- Outer face of a chain guard on a field machine; it covers two turning sprocket hubs and the chain between them.
- Datum: lower shaft centre; x along the guard toward the upper shaft, y square to it.
- Hubs: 47 mm diameter. The lower one is at (0, 0). The upper one moves from (246, 5.6) with a new chain to (254.4, -14.8) with a worn one.
- A rim 1.5 mm thick follows the plate's edge on the inside and must clear both hubs.
- The chain sweeps a radius of 40.7 mm about each shaft, behind the rim.
- A separate nip guard fills the chain's loop and keeps fingers from where the chain runs onto the sprockets.
- Two posts with M6 threads carry the plate at x = 55 and 151, y = 0.
- The shaft ends turn 1.7 mm behind its inner face.
- Load: 300 N from a person leaning on it.
- Rain and mud; hands touch its edge. 60 a year.

The outline follows the drive: 42 mm arcs about the lower shaft and about both end positions of the upper one, (246, 5.6) and (254.4, -14.8), joined by straight tangents.

The chain sets the radius. Its links sweep 40.7 mm about each shaft, so the plate reaches 1.3 mm past them in either position. The rim's inner face is at 40.5 mm and the hubs reach 23.5 mm, which leaves 17 mm.

A plain slot shape of the same radius, with 248 mm between its end centres, wouldn't hide the whole chain. At the upper end the links would stand about 4 mm past its edge when new and up to 15 mm when worn. The nip guard keeps fingers from where they run onto the sprockets, but the moving links themselves would stay within reach. So the upper end is wider than the lower one. The rim has to follow it, and its designer is asked for the same outline, with the rim's outer face at 42 mm about the same three centres.

The plate covers the links from the front only: behind the rim a gap of 29 mm stays open to the housing, and fingers curled round the edge can still touch the links there. A label on the plate's outer face, stuck on after the powder coat, warns hands off while the drive turns.

The same blank, turned over, serves the mirrored drive on the machine's other side, with the rim welded to its other face.

It is laser cut from 2.5 mm S235, and the rim welded to it stiffens the edge. Two 6.6 mm holes take the M6 screws. The outer edge is broken 0.3 mm for hands and for the powder coat.

The model, in CadQuery:

```python
"""Guard plate."""

import cadquery as cq

CLEAR = {3: 3.4, 4: 4.5, 5: 5.5, 6: 6.6, 8: 9, 10: 11, 12: 13}  # ISO 273 clearance holes
GUARD_R = 42
GUARD_ENDS = [(254.4, -14.8), (246, 5.6)]  # the upper shaft, with a worn chain and with a new one
GUARD_T = 2.5
GUARD_POSTS = (55, 151)


def make_guard_plate():
    return (
        cq.Workplane("XY")
        .polyline([(0, 0), *GUARD_ENDS])
        .close()
        .offset2D(GUARD_R)  # round the lower shaft and both places of the upper one
        .pushPoints([(r, 0) for r in GUARD_POSTS])
        .circle(CLEAR[6] / 2)
        .extrude(GUARD_T)  # its outer face takes the warning label once it is coated
    )


result = make_guard_plate()
```
